This arm carries the left drive wheel (left as one faces the robot's front) of an indoor robot and lets it follow the floor, 5 degrees up and down. Datum: wheel axis at the gearmotor's face; "out" is toward the wheel.
- Gearmotor, on the inner side: 42 diameter, pilot 25 x 2, four M4 threads on 35.
- Wheel bearing housing: 54 diameter, its inner face 8 out, four M4 screws on 45. It covers the motor's screws.
- Pivot: parallel axis, 145 ahead and 27.5 below. Pressed-in sleeve of 16, ending 1.2 inward; beyond it an 18 mm washer and screw head, up to 3.8 out.
- Spring: 16 diameter, 44 N, 55 ahead of the axle and 13.1 below it, round an upright 6 mm rod, 4 inward, through the arm. 12 mm stops meet the arm above and below there.
- Room: a wall stands 6 to 8 out, with a 72 mm gap centred on the axle. The floor is 14 below the pivot; the gap runs on through it, from 16 inward. The wheel's rim, 97 inside, starts 16 out; its web, 45 out.
- Worst wheel load 120 N.
- 20 a year.

Axle and pivot must be parallel, and motor and housing coaxial, so I mill the arm from 6061-T6 plate with all those bores in one set-up.

A beam 16 mm wide and 16 high runs from pivot to hub and ends 4 mm out, 2 short of the wall. Only the round hub, 62 across, goes through the gap. An 8 mm floor in it locates the motor in a 25.04 bore on one side and the housing in a 54 mm recess on the other. The motor's screw heads lie sunk 4.2 mm, so the housing seats flat.

The rod stays upright while the arm tilts. At 5 degrees the hole's upper edge shifts 1.6 mm, so a 10 mm hole clears the 6 mm rod. This is the weakest section: 120 N x 55 mm over (16 - 10) x 16² / 6 = 256 mm³ gives 26 MPa in bending; the wheel's offset adds twist.

At the pivot, washer and screw sit in a 20 mm recess, 5.5 deep.

The model, in FreeCAD:

```python
"""Left swing arm, left as one faces the robot's front. z runs out along the axle from the gearmotor's face, x backward, y down; y is up in the right arm, from which it is mirrored."""

import math
import FreeCAD as App
import Part
from FreeCAD import Vector

BELLY_Z = 19
BELLY_T = 2
WHEEL_D = 125
AXLE_Y = 35
AXLE_Z = WHEEL_D / 2
ARM_T, ARM_HUB_R, ARM_BOSS_R, ARM_FLOOR, ARM_SUNK, MOTOR_ROOM = 16, 31, 12, 8, 12, 52  # the motor is sunk into the arm's hub
ARM_PIVOT, PIVOT_Z, ARM_SPRING, ARM_SPRING_HOLE = 145, 35, 90, 10  # the pivot lies ahead and low: a wheel's pull adds 0.24 of itself to its load
ARM_DROOP = 5
MOTOR_PILOT = 25
MOTOR_PCD = 35
MOTOR_SEAT, MOTOR_HEAD, MOTOR_CBORE = MOTOR_PILOT + 0.04, 7.5, 4.2
HOUSING_D = 54
HOUSING_PCD = 45
SLEEVE_D = 16
ARM_CBORE = (20, 5.5)
FLOOR_TOP, BEAM_END = BELLY_Z + BELLY_T, ARM_T - ARM_SUNK
SPRING_Y = AXLE_Y - ARM_PIVOT + ARM_SPRING
STOP_WASHER = (4.3, 12, 4)
DROOP_Z = FLOOR_TOP + STOP_WASHER[2]
BEAM_Z = round(DROOP_Z + (ARM_SPRING + STOP_WASHER[1] / 2) * math.tan(math.radians(ARM_DROOP)), 1)
SPRING_Z = BEAM_Z + ARM_T
CLEAR = {2: 2.2, 2.5: 2.9, 3: 3.4, 4: 4.5, 5: 5.5, 6: 6.6, 10: 11}
UP = Vector(0, 0, 1)
DOWN = Vector(0, 0, -1)


def ring_of(pcd, z, start=0):
    angles = [math.radians(start + 90 * k) for k in range(4)]
    return [Vector(pcd / 2 * math.cos(a), pcd / 2 * math.sin(a), z) for a in angles]


def counterbore(point, radius, head_radius, depth):
    """A cutter that goes down from a point, right through the arm."""
    hole = Part.makeCylinder(radius, 2 * (ARM_T + ARM_SUNK), point, DOWN)
    return hole.fuse(Part.makeCylinder(head_radius, depth, point, DOWN))


ARM_BOSS, ARM_SEAT = (-ARM_PIVOT, PIVOT_Z - AXLE_Z), (SPRING_Y - AXLE_Y, SPRING_Z - AXLE_Z, ARM_T / 2 - ARM_SUNK)


def arm_outline():
    top = ARM_SEAT[1]
    bottom = top - ARM_T
    r = 8
    hub, boss = Vector(0, 0, 0), Vector(*ARM_BOSS, 0)

    # centres of the fillets between the beam and the hub and boss
    over_y, under_y = top + r, bottom - r
    over = Vector(-math.sqrt((ARM_HUB_R + r) ** 2 - over_y ** 2), over_y, 0)
    under = Vector(-math.sqrt((ARM_HUB_R + r) ** 2 - under_y ** 2), under_y, 0)
    inner = Vector(boss.x + math.sqrt((ARM_BOSS_R + r) ** 2 - (under_y - boss.y) ** 2), under_y, 0)

    # where the fillets touch the hub and boss
    hub_over = hub + (over - hub) * (ARM_HUB_R / (ARM_HUB_R + r))
    hub_under = hub + (under - hub) * (ARM_HUB_R / (ARM_HUB_R + r))
    boss_inner = boss + (inner - boss) * (ARM_BOSS_R / (ARM_BOSS_R + r))

    def arc(centre, radius, a, b):
        middle = (a - centre) + (b - centre)
        middle.normalize()
        return Part.Arc(a, centre + middle * radius, b).toShape()

    def line(a, b):
        return Part.LineSegment(a, b).toShape()

    under_end, inner_end = Vector(under.x, bottom, 0), Vector(inner.x, bottom, 0)
    boss_low = Vector(boss.x - ARM_BOSS_R, boss.y, 0)
    boss_high = Vector(boss.x - ARM_BOSS_R, top - ARM_BOSS_R, 0)
    boss_top, over_end = Vector(boss.x, top, 0), Vector(over.x, top, 0)
    edges = [
        Part.Arc(hub_over, Vector(ARM_HUB_R, 0, 0), hub_under).toShape(),
        arc(under, r, hub_under, under_end),
        line(under_end, inner_end),
        arc(inner, r, inner_end, boss_inner),
        Part.Arc(boss_inner, boss - Vector(0, ARM_BOSS_R, 0), boss_low).toShape(),
        line(boss_low, boss_high),
        arc(Vector(boss.x, top - ARM_BOSS_R, 0), ARM_BOSS_R, boss_high, boss_top),
        line(boss_top, over_end),
        arc(over, r, over_end, hub_over),
    ]
    return Part.Face(Part.Wire(edges))


def make_swing_arm():
    """The right one"""
    part = arm_outline().translated(Vector(0, 0, -ARM_SUNK)).extrude(UP * ARM_T)
    part = part.fuse(Part.makeCylinder(ARM_HUB_R, ARM_T)).removeSplitter()
    part = part.cut(counterbore(Vector(0, 0, ARM_T), MOTOR_SEAT / 2, HOUSING_D / 2, ARM_T - ARM_FLOOR))
    # the pivot's end washer and screw lie sunk in it
    part = part.cut(counterbore(Vector(*ARM_BOSS, BEAM_END), SLEEVE_D / 2, ARM_CBORE[0] / 2, ARM_CBORE[1]))
    mouths = ((HOUSING_D / 2, ARM_T), (SLEEVE_D / 2, -ARM_SUNK))
    part = part.makeChamfer(0.4, [e for e in part.Edges if isinstance(e.Curve, Part.Circle) and e.isClosed() and (round(e.Curve.Radius, 2), round(e.Curve.Center.z, 2)) in mouths])
    part = part.cut(Part.makeCylinder(MOTOR_ROOM / 2, ARM_SUNK, Vector(0, 0, -ARM_SUNK)))
    for point in ring_of(MOTOR_PCD, ARM_FLOOR):
        part = part.cut(counterbore(point, CLEAR[4] / 2, MOTOR_HEAD / 2, MOTOR_CBORE))
    for point in ring_of(HOUSING_PCD, 0, 45):
        part = part.cut(Part.makeCylinder(4 / 2, ARM_FLOOR, point))
    part = part.cut(Part.makeCylinder(ARM_SPRING_HOLE / 2, ARM_T, Vector(*ARM_SEAT), Vector(0, -1, 0)))
    return part.removeSplitter()


result = make_swing_arm().mirror(Vector(0, 0, 0), Vector(0, 1, 0))
Part.show(result)
```
